- Needed: 1,500 optical discs a year, each closing a small ultra-high-vacuum chamber against 1 bar of air.
- The disc sits in a thin steel cup of 19.3 mm bore. Datum: the cup's inner floor, a ring on the vacuum side. The cup is 2.3 mm deep.
- Lead-silver solder, melting at 305 °C, fills the last 1.2 mm of the cup's depth and is the disc's only support. It needs an even cold gap of 0.05 to 0.15 mm.
- The floor moves about 0.03 mm towards the disc on cooling and mustn't touch it.
- The surrounding flange ends 3.3 mm from the datum; the disc must stay at least 0.5 mm inside.
- Clear view 16 mm; 220 to 1,800 nm, with at least 90% passed in the visible.
- Stress from the air: at most a quarter of the material's design stress.
- −100 to 200 °C.

Light at 220 nm rules out borosilicate, and sapphire reflects too much to pass 90%. UV-grade quartz glass (fused silica) loses 3.5% a face and passes 93%.

A 19 mm diameter leaves a 0.15 mm solder gap. A disc 2.5 mm thick and 0.2 mm off the cup's floor ends 0.6 mm inside the flange. As a simply supported plate it sees 1.19 × 0.101 × (9.5 / 2.5)² = 1.74 MPa, a quarter of silica's 7 MPa design stress. The narrow solder band supports it less evenly; I estimate 2.2 MPa there, a factor of only 3.2. With the floor's 0.2 mm gap kept, the room left allows 0.1 mm more, which wouldn't cure that. So 2.5 mm misses the stress limit of 1.75 MPa by a quarter. The disc is therefore 2.9 mm thick, which brings 2.2 × (2.5 / 2.9)² = 1.63 MPa, a factor of 4.3. It ends 3.1 mm from the datum, only 0.2 mm inside a flange that ends at 3.3 mm. I therefore ask the flange's designer for 0.3 mm more thickness on the air side: the flange then ends 3.6 mm from the datum, and the disc stays 0.5 mm inside.

The disc is cut from plate, ground, lapped and polished. Chamfers of 0.2 mm guard both edges against chipping. Solder doesn't wet bare silica, so a 1.2 mm band of the rim, starting 0.9 mm from the vacuum face, is metallised. The rest stays bare.

The part in build123d (millimetres):

```python
"""Window. Origin: the middle of the vacuum face."""

from build123d import *

WINDOW_D = 19
WINDOW_T = 2.9  # needs a flange that ends 3.6 from the cup's inner floor
WINDOW_CHAMFER = 0.2

with BuildPart() as window:
    with BuildSketch():
        Circle(WINDOW_D / 2)
    extrude(amount=-WINDOW_T)
    chamfer(window.edges().filter_by(GeomType.CIRCLE), WINDOW_CHAMFER)

result = window.part
```
